- Joins a robot's last reducer to whatever tool the user bolts on.
- Tool side, to ISO 9409-1-160-11-M12: 200 mm across, a 100 H7 recess, eleven M12 threads on a 160 mm circle, and a 12 H7 dowel hole in the twelfth place.
- Reducer side, measured from its output face: 122 mm across, a 50 mm spigot 6 mm high, twelve M8 threads on an 80 mm circle, and an 8.2 mm hole for an 8 mm dowel at 55 mm radius, midway between two of the threads. Two oil plugs in the spigot must stay in reach.
- The reducer's case does not turn. It is 146 mm across, begins 6 mm behind the output face and widens to 180 mm at 30 mm.
- A 6 mm setting pin passes into the case at 84 mm radius, 15 degrees from the tool's dowel.
- Load: 150 kg centred 300 mm out, and 1,500 N m of torque at peak.
- Tools are changed often. 1,500 a year.

Threads that are used often, close to the rim of a thin flange, call for strong steel. I turn the disc from tempered 42CrMo4 bar. The rim is 18 mm thick and the M12 threads go right through it.

A hub, 124 mm across and 6 mm high, meets the reducer. It holds the rim 12 mm clear of the case that stands still. The whole disc is 24 mm thick.

Twelve M8 screws are sunk so that their heads end level with the recess floor, 8 mm down, out of the tool's way. At about 30 kN each they hold 12 x 30 x 0.15 x 0.04 m = 2.2 kN m by friction, more than the 1.5 needed. The 50 mm bore centres the disc on the spigot and leaves the oil plugs open. The 8 mm dowel only sets the angle.

The setting pin has a reamed hole through the rim. The finish is blackening, which adds no thickness to the fits as paint would.

The model, in OpenSCAD:

```openscad
// Tool disc. Its tool side is at z = 0 and looks along +z; the reducer's output face is at z = -24.

$fn = 96;
eps = 0.2;

LEAD_IN = 0.8;
DOWEL = [8, 24];
GAUGE_PIN = 6;  // passes through a reamed hole in each link where an axis is mastered

function polar(radius, angle) = radius * [cos(angle), sin(angle)];
function ring_of(count, circle, first = 0) =
    [for (k = [0 : count - 1]) polar(circle / 2, first + 360 * k / count)];

// ISO 9409-1-160-11-M12
d = 200;
rim = 18;
thickness = 24;
recess = 100;
depth = 8;

carrier_seat = 124;
spigot = 50;
GAUGE_6 = 84;

tool_ring = ring_of(12, 160, 90);  // the first place is the dowel's
tool_thread = 12;
tool_dowel = [12, 12];  // diameter, depth

DISC_SCREWS = ring_of(12, 80);
screw_clearance = 9;
screw_head = 15;
screw_seat = -thickness + 8;
DISC_DOWEL = polar(55, -15);

// A blind hole from z = 0 upward, with the cone of the drill at its end.
module drilled(d, depth) {
    rotate_extrude()
        polygon([[0, -eps], [d / 2, -eps], [d / 2, depth], [0, depth + 0.3 * d]]);
}

// A hole through the disc, from one level up to another.
module through(d, from, to) {
    translate([0, 0, from - eps])
        cylinder(d = d, h = to - from + 2 * eps);
}

module lathed() {
    rotate_extrude($fn = 360)
        polygon([
            // outside
            [carrier_seat / 2 - LEAD_IN, -thickness],
            [carrier_seat / 2, -thickness + LEAD_IN],
            [carrier_seat / 2, -rim],
            [d / 2, -rim],
            [d / 2, -LEAD_IN],
            [d / 2 - LEAD_IN, 0],
            // inside
            [recess / 2 + LEAD_IN, 0],
            [recess / 2, -LEAD_IN],
            [recess / 2, -depth],
            [spigot / 2, -depth],
            [spigot / 2, -thickness + LEAD_IN],
            [spigot / 2 + LEAD_IN, -thickness]
        ]);
}

module tool_disc() {
    difference() {
        lathed();

        // screws into the reducer, with counterbores for their heads
        for (p = DISC_SCREWS) translate(p) {
            through(screw_clearance, -thickness, screw_seat);
            translate([0, 0, screw_seat])
                cylinder(d = screw_head, h = -depth - screw_seat + eps);
        }

        // threads and dowel of the tool
        for (k = [1 : len(tool_ring) - 1])
            translate(tool_ring[k]) through(tool_thread, -rim, 0);
        translate(tool_ring[0])
            mirror([0, 0, 1]) drilled(tool_dowel[0], tool_dowel[1]);

        // half of the reducer's dowel is pressed into the disc
        translate([DISC_DOWEL[0], DISC_DOWEL[1], -thickness])
            drilled(DOWEL[0], DOWEL[1] / 2);

        translate(polar(GAUGE_6, 105)) through(GAUGE_PIN, -rim, 0);
    }
}

tool_disc();
```
